Three of the four ends of a conveyor's two rollers turn on an axle of this kind, which is fixed in the roller's end disc; that makes 600 a year. Measured outward from the inner side face of its ball bearing (20 x 42 x 12 mm, inner ring 27 mm outside), the disc lies from -31 to -19 mm and has a 30.1 mm bore, the bearing fills 0 to 12 mm, and a fixed frame rail stands at 15 mm. The belt pulls each roller with an estimated 3.7 kN, so 1.85 kN bends each axle, reversing with every turn at up to 90 rpm.

I weld the axle into its disc, which pulls it out of line, so the journal is turned afterwards. The blank is S355 bar, which welds well.

The 30 mm part is 24 mm long and stands 6 mm out of both faces of the disc, leaving room for a weld on each side. Two welds 12 mm apart hold the bending better than one.

Next comes a 25 mm shoulder. It locates the bearing but stays inside the 27 mm inner ring, so it can't rub on the seal. The worst bending is where this shoulder begins, 19 mm from the bearing's middle: 1850 x 19 / (π x 25³ / 32) = 23 MPa, low enough for a load that reverses every turn.

The journal is 20.012 mm, a light press fit. The belt's pull travels round the inner ring as the axle turns, and a loose ring would creep. The axle ends 1 mm short of the rail, with a chamfer to start the bearing.

The part in CadQuery (millimetres):

```python
"""Stub axle."""

import cadquery as cq

GRID = 40
FRAME_D = 1320
FACE_Y = FRAME_D / 2
INNER_Y = FACE_Y - GRID
ROLLER_BEARING = (20, 27, 42, 12)
JOURNAL_PRESS = 0.012
ROLLER_L = 1180
DISC_T = 12
DISC_IN = 4
STUB_D, STUB_SHOULDER, STUB_PROUD = 30, 25, 6  # a stub axle stands out of both faces of its disc, for the welds
ROLLER_BLOCK = (80, 75, 15)
JOURNAL_Y = INNER_Y - ROLLER_BLOCK[2]


def turned(*outline):
    """A solid of revolution about z, from (diameter, z) corners."""
    return (
        cq.Workplane("XZ")
        .polyline([(d / 2, z) for d, z in outline])
        .close()
        .revolve(360, (0, 0, 0), (0, 1, 0))
    )


STUB_FROM, STUB_TO = ROLLER_L / 2 - DISC_IN - DISC_T - STUB_PROUD, ROLLER_L / 2 - DISC_IN + STUB_PROUD


def journal():
    """What is turned on a stub axle after welding; z counts from the roller's middle."""
    seat, end = ROLLER_BEARING[0] + JOURNAL_PRESS, JOURNAL_Y + ROLLER_BEARING[3] + 2
    return [(STUB_D, STUB_TO), (STUB_SHOULDER, STUB_TO), (STUB_SHOULDER, JOURNAL_Y), (seat, JOURNAL_Y), (seat, end - 1.5), (seat - 2, end), (0, end)]


result = turned((0, STUB_FROM), (STUB_D, STUB_FROM), *journal())
```
